This shelf splits a pump controller into two floors, quiet electronics below and power above. We need 1,500 a year. x runs back from the rear face of the front panel, y right from centre as seen from behind, z up from the case's underside.

- Pillars, M4, tops z 25.5: (146, ±75), (303, -50), (325, 75).
- Supply board, underside z 33.5, M3: x 36/134, y -85/-8; x 223/279, y -85/-50/-8. It carries a 0.88 kg choke.
- Amplifier board spacers, M3, seat z 35.5: (36, 76), (134, 76).
- Heat sink, M3 from below: x 185/295, y 3/75.
- Brake sink, M4 from below: (329, 20), (387, 20).
- Filter, M3: (304, -68), (356, -68).
- Earth wires of the mains inlet, pump motor and rear panel, on upright M4 press-in studs: (364, -46), (330, 48), (330, 62).
- Cables, tied down where they run along x: (65, 50), (156, 85), (322, 85), (378, 42).
- Rear panel, inner face x 401.5, z 33.5: M3 at y -71.5/45, earth M4 at y -83. Plugs push it forward with 100 N.
- Side walls: y ±95.5.
- A socket passes at y 72.5, z 25, 32 across, to x 389. Ribbons rise ahead of the heat sink.

Steel suits a shelf that must screen, carry weight and conduct to earth. It is 1.2 mm galvanised sheet, turret punched and folded, left unpainted so that every screw makes contact.

Lips 10 mm high along both sides stiffen it between the pillars. They stand 1.5 mm clear of the side walls. At the back, two tabs fold up against the rear panel, 14.5 and 12.5 mm high. They take its screws and the earth screw, and they pass the plug push into the plane of the sheet.

A notch from x 338 to the rear edge, starting at y 54, clears the socket and leaves room for its wires. A 58 x 62 mm window ahead of the heat sink passes the ribbons. Four straps, 4 mm wide and raised 3 mm, are formed from the sheet itself, so cable ties need no extra parts. Board fixings are holes for press-in standoffs.

CAD program (FreeCAD, mm):

```python
"""Deck."""

import math

import FreeCAD as App
import Part
from FreeCAD import Vector

LENGTH = 403
SKIN, STEEL, BACK = 1.5, 1.2, 1.5  # thickness and inside bend radius of covers, inner sheets and rear panel
RELIEF = 3
CLEAR = {2.5: 2.7, 3: 3.4, 4: 4.5}  # holes by thread size
CLINCH = {3: 4.2, 4: 5.4}
STANDOFF = {3: 4.2, 4: 7.1}
EARTH_AT = (-83, 33.5)
DECK_SCREWS = [(-71.5, 33.5), (45, 33.5)]
PILLAR, PILLARS = 24, [(146, -75), (146, 75), (303, -50), (325, 75)]
DECK_Z = SKIN + PILLAR
DECK_FRONT, DECK_END, DECK_SIDE, DECK_LIP = 30, LENGTH - BACK, 94, 10
DECK_WINDOW, DECK_NOTCH = (108, 166, 4, 66), (338, LENGTH, 54, DECK_SIDE)
DECK_TABS = [(-91, -47, 14.5), (38.5, 51.5, 12.5)]  # from y, to y, height
BRIDGE, BRIDGES = (18, 4, 3), [(65, 50), (322, 85), (156, 85), (378, 42)]
EARTH_STUDS = [(364, -46), (330, 48), (330, 62)]
FILTER_AT = (330, -68)
FILTER_PITCH = 52
BRAKE_SINK = (323, 393, 15, 25)
BRAKE_FOOT_PITCH = 58
CHOKE_AT = (251, -29)
CHOKE_PITCH = (56, 42)
SUPPLY = (30, 296, -91, -2)
SUPPLY_SCREWS = [(x, -85) for x in (223, 279)]
BEARING_HOLES = [(x, y) for x in (36, 134) for y in (-85, -8, 76)]
SINK = (170, 310, 0, 78)
SINK_WALL = 6
SINK_FEET = [(x, y) for x in (185, 295) for y in (SINK[2] + SINK_WALL / 2, SINK[3] - SINK_WALL / 2)]
AFT = Vector(1, 0, 0)
FORE = Vector(-1, 0, 0)
UP = Vector(0, 0, 1)


def pair(at, pitch):
    return [(at[0] + side * pitch / 2, at[1]) for side in (-1, 1)]


def about(at, offsets):
    return [(at[0] + u, at[1] + v) for u, v in offsets]


def middle(outline):
    return (outline[0] + outline[1]) / 2, (outline[2] + outline[3]) / 2


def size(outline):
    return outline[1] - outline[0], outline[3] - outline[2]


FILTER_SCREWS = pair(FILTER_AT, FILTER_PITCH)
BRAKE_FEET = pair(middle(BRAKE_SINK), BRAKE_FOOT_PITCH)
CHOKE_FEET = [(u * CHOKE_PITCH[0] / 2, v * CHOKE_PITCH[1] / 2) for u in (-1, 1) for v in (-1, 1)]
CHOKE_SCREWS = about(CHOKE_AT, CHOKE_FEET)
DECK_POSTS = [(x, y) for x, y in BEARING_HOLES if y > SUPPLY[3]]
SUPPLY_HOLES = [point for point in BEARING_HOLES if point not in DECK_POSTS] + SUPPLY_SCREWS + CHOKE_SCREWS
DECK_HOLES = [(CLEAR[4], PILLARS + BRAKE_FEET), (STANDOFF[3], SUPPLY_HOLES + DECK_POSTS), (CLINCH[3], FILTER_SCREWS), (CLEAR[3], SINK_FEET), (4, EARTH_STUDS)]


def pad(sides, at):
    """A rectangle centred on a point, as thick as the plate."""
    return Part.makeBox(sides[0], sides[1], STEEL, Vector(at[0] - sides[0] / 2, at[1] - sides[1] / 2, DECK_Z))


def flange(corner, back, leg, width, reach, t=STEEL):
    """A right-angle bend and its leg; corner is the middle of the outer mould line, back points into the plate."""
    across = back.cross(leg)
    start = corner - across * (width / 2)

    def at(u, v):
        return start + back * u + leg * v

    inner = 2 * t - t * math.sqrt(0.5)
    outer = 2 * t - 2 * t * math.sqrt(0.5)
    section = [
        Part.LineSegment(at(2 * t, 0), at(4 * t, 0)),
        Part.LineSegment(at(4 * t, 0), at(4 * t, t)),
        Part.LineSegment(at(4 * t, t), at(2 * t, t)),
        Part.Arc(at(2 * t, t), at(inner, inner), at(t, 2 * t)),
        Part.LineSegment(at(t, 2 * t), at(t, reach)),
        Part.LineSegment(at(t, reach), at(0, reach)),
        Part.LineSegment(at(0, reach), at(0, 2 * t)),
        Part.Arc(at(0, 2 * t), at(outer, outer), at(2 * t, 0)),
    ]
    return Part.Face(Part.Wire([edge.toShape() for edge in section])).extrude(across * width)


side, (span, strap, rise) = DECK_SIDE - RELIEF, BRIDGE
plate = (DECK_FRONT, DECK_END - RELIEF, -side, side)
deck = pad(size(plate), middle(plate))
for opening in (DECK_WINDOW, DECK_NOTCH):
    deck = deck.cut(pad(size(opening), middle(opening)))

flanges = []
for way in (-1, 1):
    corner = Vector((DECK_FRONT + DECK_NOTCH[0]) / 2, way * DECK_SIDE, DECK_Z)
    flanges.append(flange(corner, Vector(0, -way, 0), UP, DECK_NOTCH[0] - DECK_FRONT, DECK_LIP))
for y0, y1, height in DECK_TABS:
    flanges.append(flange(Vector(DECK_END, (y0 + y1) / 2, DECK_Z), FORE, UP, y1 - y0, height))
deck = deck.multiFuse(flanges).removeSplitter()

holes = [Part.makeCylinder(diameter / 2, STEEL, Vector(x, y, DECK_Z))
         for diameter, points in DECK_HOLES for x, y in points]
holes += [Part.makeCylinder(diameter / 2, STEEL, Vector(DECK_END - STEEL, y, z), AFT)
          for diameter, points in [(CLINCH[3], DECK_SCREWS), (CLINCH[4], [EARTH_AT])] for y, z in points]
slots = [pad((span, strap), at) for at in BRIDGES]
deck = deck.cut(holes + slots)

arch = [(-span / 2, 0), (rise - span / 2, rise), (span / 2 - rise, rise), (span / 2, 0)]
outline = arch + [(x, z + STEEL) for x, z in reversed(arch)]
bridges = []
for x, y in BRIDGES:
    points = [Vector(x + u, y - strap / 2, DECK_Z + v) for u, v in outline]
    bridges.append(Part.Face(Part.makePolygon(points + points[:1])).extrude(Vector(0, strap, 0)))

result = deck.multiFuse(bridges).removeSplitter()
Part.show(result)
```
